For a small flying wing we need the right-hand control surface. Datum: the hinge axis; y along it from the wing's inner reference point, x aft, z up, mm.

The wing leaves a gap from y 16 to 257, and its cove reaches 5.3 ahead of the axis. The wing's surfaces lie 4.8 above and below the axis at the inner end and 4.2 at the outer. The trailing edge should run parallel to the axis, 36 behind it.

Steel hinge pins, 2 in diameter, stand out of the wing along the axis to y 24 at the inner end and from y 248 at the outer. A 1.5 mm wire pushrod arrives above the wing at y 92, and its servo arm is 16 long. Travel is 20 degrees each way.

Air load is about 0.02 N m; a stalled servo pushes with 16 N. Weight counts. 50 a year.

A light surface with a horn in one piece points to printed PA12, hollow with 0.9 mm walls. A 4 mm hole runs through from end to end to let the loose powder out. Under the horn, whose foot fills the top of it, it is only 3 mm high, but the hollow on each side also empties through the full hole at its own end.

The nose is round about the hinge, 4.6 mm in radius at the inner end and 3.9 at the outer. It turns inside the 5.3 mm cove without touching and sits just below the wing's surface. From there the section tapers to a 1.2 mm trailing edge. Each end keeps 0.5 mm from the wing.

The nose is solid for 12 mm at both ends and holds the pins in 2.05 mm holes, 10 mm deep. These are drilled after printing, because the fit decides the play.

The horn stands at y 92 over a solid rib, so the servo's 16 N goes into the whole section and not into the thin skin. Its 1.55 mm hole is 16 mm above the axis, equal to the servo arm, which gives a ratio of one.

The part in FreeCAD (millimetres):

```python
"""Right elevon."""

import math

import FreeCAD as App
import Part
from FreeCAD import Vector


def polar(r, angle):
    return r * math.cos(math.radians(angle)), r * math.sin(math.radians(angle))


SKIN = 0.9
HINGE_SWEEP = 20
ELEVON_CHORD = 38
ELEVON = (16, 257)
ELEVON_NOSE = (4.6, 3.9)
ELEVON_PLAY = 0.5
HORN_AT = 92
HORN_R = 16
HORN_T = 2
HINGE_HOLE, HINGE_DEPTH, HORN_HOLE = 2.05, 10, 1.55  # drilled after printing


def pin(d, start, end):
    way = Vector(*end) - Vector(*start)
    return Part.makeCylinder(d / 2, way.Length, Vector(*start), way)


def block(xs, ys, zs):
    return Part.makeBox(*(b - a for a, b in (xs, ys, zs)), Vector(xs[0], ys[0], zs[0]))


def both(size):
    return -size / 2, size / 2


ELEVON_ENDS = (ELEVON[0] + ELEVON_PLAY, ELEVON[1] - ELEVON_PLAY)


def elevon_body(ends, skin=0.0):
    chord, edge = polar(ELEVON_CHORD, HINGE_SWEEP)[0] - 9 * skin, 0.5 if skin else 0.6
    profiles = []
    for y, r in zip((ends[0] + 2 * skin, ends[1] - 2 * skin), (nose - skin for nose in ELEVON_NOSE)):
        top, bottom = Vector(0, y, r), Vector(0, y, -r)
        low, high = Vector(chord, y, -edge), Vector(chord, y, edge)
        profiles.append(Part.Wire([
            Part.Arc(top, Vector(-r, y, 0), bottom).toShape(),
            Part.LineSegment(bottom, low).toShape(),
            Part.LineSegment(low, high).toShape(),
            Part.LineSegment(high, top).toShape(),
        ]))
    return Part.makeLoft(profiles, True, True)


def make_horn():
    y = HORN_AT - HORN_T / 2
    corners = [(-2.5, 1), (18, 1), (2.4, HORN_R + 0.6), (-2.5, HORN_R), (-2.5, 1)]
    outline = Part.makePolygon([Vector(x, y, z) for x, z in corners])
    horn = Part.Face(outline).extrude(Vector(0, HORN_T, 0))
    start, end = (0, y, HORN_R), (0, y + HORN_T, HORN_R)
    return horn.fuse(pin(2 * 2.8, start, end)).cut(pin(HORN_HOLE, start, end))


def make_right_elevon():
    ends = ELEVON_ENDS
    outside, inside = elevon_body(ends), elevon_body(ends, SKIN)
    room = inside
    for ys in ((0, ends[0] + 12), (ends[1] - 12, ends[1])):
        room = room.cut(block((-6, 2.6), ys, both(12)))
    room = room.cut(block((-6, 40), (HORN_AT - 1.5, HORN_AT + 1.5), both(12)))

    p = outside.cut(room)
    p = p.cut(pin(4, (5.5, ends[0], 0), (5.5, ends[1], 0)))  # way out for the powder
    p = p.fuse(make_horn()).removeSplitter()
    for y, way in zip(ends, (1, -1)):
        p = p.cut(pin(HINGE_HOLE, (0, y, 0), (0, y + HINGE_DEPTH * way, 0)))
    return p


result = make_right_elevon()
Part.show(result)
```
